- Sits inside a lamp's hollow leg, gives two screws their thread, and weighs the stand down.
- The leg's cavity is 16 mm wide and 36 high. Its lower corners have 1 mm radius, its upper ones 7.5 mm.
- Measured from the pole's axis, the cavity is free from 20 to 299.5 mm.
- An M6 bolt comes up through the floor at 32 mm and reaches 8.4 mm into the cavity. It pulls about 1 kN when the lamp is about to tip.
- A castor's M8 stem comes up at 290 mm and reaches 14 mm in.
- Mass: at least 0.7 kg.
- Five in each lamp, 100,000 a year. Dry rooms, not seen.

Weight and thread both ask for steel, and the cheapest form is stock bar: sawn, drilled and tapped, with thin zinc against rust. I take S235, 15 x 25 mm. The 15 mm slides into the 16 mm cavity with 0.5 mm each side, and the 1 mm corners match those of the leg's floor, so the bar lies flat where the screws pull it down.

It runs from 22 to 299 mm, nearly the whole free length. That gives 15 x 25 x 277 mm x 7.85 g/cm³, or 0.80 kg after the holes, and puts both threads in one piece, 258 mm apart.

The holes are tapped right through, which is simpler than a blind thread and leaves room for a longer screw. The M6 bolt engages 8.4 mm, 1.4 times its diameter, and at 1 kN is stressed to about 50 MPa.

The part in CadQuery (millimetres):

```python
"""Nut bar."""

import cadquery as cq

LEG_BOLT_R, CASTOR_R = 32, 290
NUT_BAR_W, NUT_BAR_H, NUT_BAR_R = 15, 25, 1  # nut for bolt and castor, and the ballast that keeps the stand down at full reach
NUT_BAR_IN, NUT_BAR_OUT = 22, 299
NUT_BAR_TAPS = {LEG_BOLT_R: 6, CASTOR_R: 8}  # M6 bolt, M8 castor stem

bar = (
    cq.Workplane("YZ", origin=(NUT_BAR_IN, 0, 0))
    .rect(NUT_BAR_W, NUT_BAR_H)
    .extrude(NUT_BAR_OUT - NUT_BAR_IN)
    .edges("|X")
    .fillet(NUT_BAR_R)
)
for x, d in NUT_BAR_TAPS.items():
    bar = (
        bar.copyWorkplane(cq.Workplane("XY", origin=(0, 0, NUT_BAR_H / 2)))
        .pushPoints([(x, 0)])
        .hole(d)
    )

result = bar
```
